Inside a robot's gear case, a servo motor drives a long thin shaft straight on. Design the piece that joins them. Heights z run along the common axis toward the motor.

- Thin shaft: 12 mm, ending at z = 39, ground 0.03 oversize over its last 26 mm, with a 4 × 4 × 20 key.
- Motor shaft: 19 mm, ending at z = 41, with a 6 × 6 × 22 key from z = 45 to 67. It must slide in and out at service. The motor's pilot nose begins at z = 76.
- A ball bearing, 25 × 37 × 7, supports the joint from z = 0 to 7.
- A lip seal for a 40 mm shaft runs at z = 10 to 17 and keeps the grease, which lies on the motor's side, from the bearing.
- Torque 5.4 N m, 13 at peak; speed up to 3,000 rpm.
- 1,000 are needed each year.

Two shafts, a bearing and a seal share one axis, so I make a single stepped sleeve 74 mm long and grind its seats true to each other.

The front bore is 12 mm and grips the thin shaft's oversize end. The rear bore is 19.04 mm, so the motor slides out. Its floor lies 2 mm short of the motor shaft, which therefore never pushes on the bearing. The sleeve ends 2 mm before the motor's nose.

Outside, a 25 mm seat takes the bearing against a 28.5 mm shoulder, which touches only the inner ring. A 40 mm collar from z = 9 to 21 is the seal's track. Behind it 34 mm is enough: 4.8 mm of wall remains over the motor's keyway, as it does under the bearing.

C45 is turned from both ends and both keyways are slotted. If the motor's keyway stopped dead at its bore's floor, the slotting tool couldn't run out. So a groove of 26 mm, just deeper than the keyway, lies there from z = 39 to 43; it ends 2 mm before the key and leaves 4 mm of wall. At peak the small key presses with about 90 MPa. The seal's track is induction-hardened and ground, because a lip would wear a groove in soft steel. A 0.5 mm chamfer would leave the collar's front edge 39 mm across, where it can catch the lip as the sleeve goes in. So the collar has a smooth lead-in, 1.5 mm deep over 3 mm, which ends 2 mm before the lip.

The thin shaft's keyway runs right through to the front, so grease from the open rear bore would creep along it past the seal. Once the shaft is pressed in, I have the keyway filled from the front, right up to the key, with a two-part sealant that withstands grease. If the sealant went in earlier, the key would push it out.

The model, in FreeCAD:

```python
"""Coupling. Its front end, the brief's z = 0, lies at z = 167 here; z runs toward the motor in both."""

import FreeCAD as App
import Part
from FreeCAD import Vector

LEAD_IN = 0.5
SLIP = 0.04
SEAT = 0.01


def spun(*corners):
    """A profile of corners (radius, height) revolved about z."""
    points = [Vector(r, 0, z) for r, z in corners]
    face = Part.Face(Part.makePolygon(points + points[:1]))
    return Part.makeSolid(face.revolve(Vector(0, 0, 0), Vector(0, 0, 1), 360))


def way(key, start, end):
    """The keyway of a parallel key, DIN 6885, on the +x side of a shaft."""
    shaft, width, height, sunk = key
    reach = shaft / 2 - sunk + height + 0.2
    return Part.makeBox(reach, width, end - start, Vector(0, -width / 2, start))


NEST_BEARING_BORE, NEST_BEARING_WIDTH = 25, 7
NEST_SEAL_SHAFT = 40
SMALL_KEY = (19, 6, 6, 3.5)  # shaft, width, height, sunk
TURN_KEY = (12, 4, 4, 2.5)

WRIST_MOTOR_SHAFT = 40
GEAR_FLOOR_X = 126
PLATE_T = 20
PLATE_X = GEAR_FLOOR_X + 102
MOTOR_X = PLATE_X + PLATE_T
BEND_TEETH_END = GEAR_FLOOR_X + 26 + 14
NEST_SEAL_X = BEND_TEETH_END + 11
NEST_X = NEST_SEAL_X - 3 - NEST_BEARING_WIDTH
SHAFT_END, FLOAT = MOTOR_X - WRIST_MOTOR_SHAFT, 2  # where the motor's shaft ends, and the gap from there to the thin shaft's end
TURN_SHAFT_END = SHAFT_END - FLOAT
RUN_OUT = (26, TURN_SHAFT_END + 4)  # the groove where the slotting tool of the motor's keyway runs out: its diameter, and where it ends
TRACK_R, TRACK_X = NEST_SEAL_SHAFT / 2, NEST_SEAL_X - 1  # the seal's track: its radius, and where it begins
SEAL_LEAD_IN = spun((TRACK_R - 2, TRACK_X - 1), (TRACK_R + 0.5, TRACK_X - 1), (TRACK_R + 0.5, TRACK_X + 4))  # it takes 1.5 off the track's front edge, over 3, for the seal's lip

journal_r = (NEST_BEARING_BORE + SEAT) / 2
shoulder_r = 28.5 / 2
shoulder_z = NEST_X + NEST_BEARING_WIDTH
track_end = NEST_SEAL_X + 11
back_r = 34 / 2
back_z = MOTOR_X - 7
turn_r = TURN_KEY[0] / 2
run_out_r = RUN_OUT[0] / 2
motor_r = (SMALL_KEY[0] + SLIP) / 2

COUPLING = spun(
    # outside, from the front to the back
    (journal_r - LEAD_IN, NEST_X),
    (journal_r, NEST_X + LEAD_IN),
    (journal_r, shoulder_z),
    (shoulder_r - LEAD_IN, shoulder_z),
    (shoulder_r, shoulder_z + LEAD_IN),
    (shoulder_r, TRACK_X),
    (TRACK_R - LEAD_IN, TRACK_X),
    (TRACK_R, TRACK_X + LEAD_IN),
    (TRACK_R, track_end - LEAD_IN),
    (TRACK_R - LEAD_IN, track_end),
    (back_r, track_end),
    (back_r, back_z - LEAD_IN),
    (back_r - LEAD_IN, back_z),
    # bore, from the back to the front
    (motor_r + LEAD_IN, back_z),
    (motor_r, back_z - LEAD_IN),
    (motor_r, RUN_OUT[1] + LEAD_IN),
    (motor_r + LEAD_IN, RUN_OUT[1]),
    (run_out_r, RUN_OUT[1]),
    (run_out_r, TURN_SHAFT_END),
    (turn_r, TURN_SHAFT_END),
    (turn_r, NEST_X + LEAD_IN),
    (turn_r + LEAD_IN, NEST_X),
)

# The thin shaft's keyway is open at the front; sealant fills it up to the key once the shaft is in
coupling = COUPLING.cut(way(TURN_KEY, NEST_X, TURN_SHAFT_END))
coupling = coupling.cut(way(SMALL_KEY, TURN_SHAFT_END, MOTOR_X))
coupling = coupling.cut(SEAL_LEAD_IN)

result = coupling
Part.show(result)
```
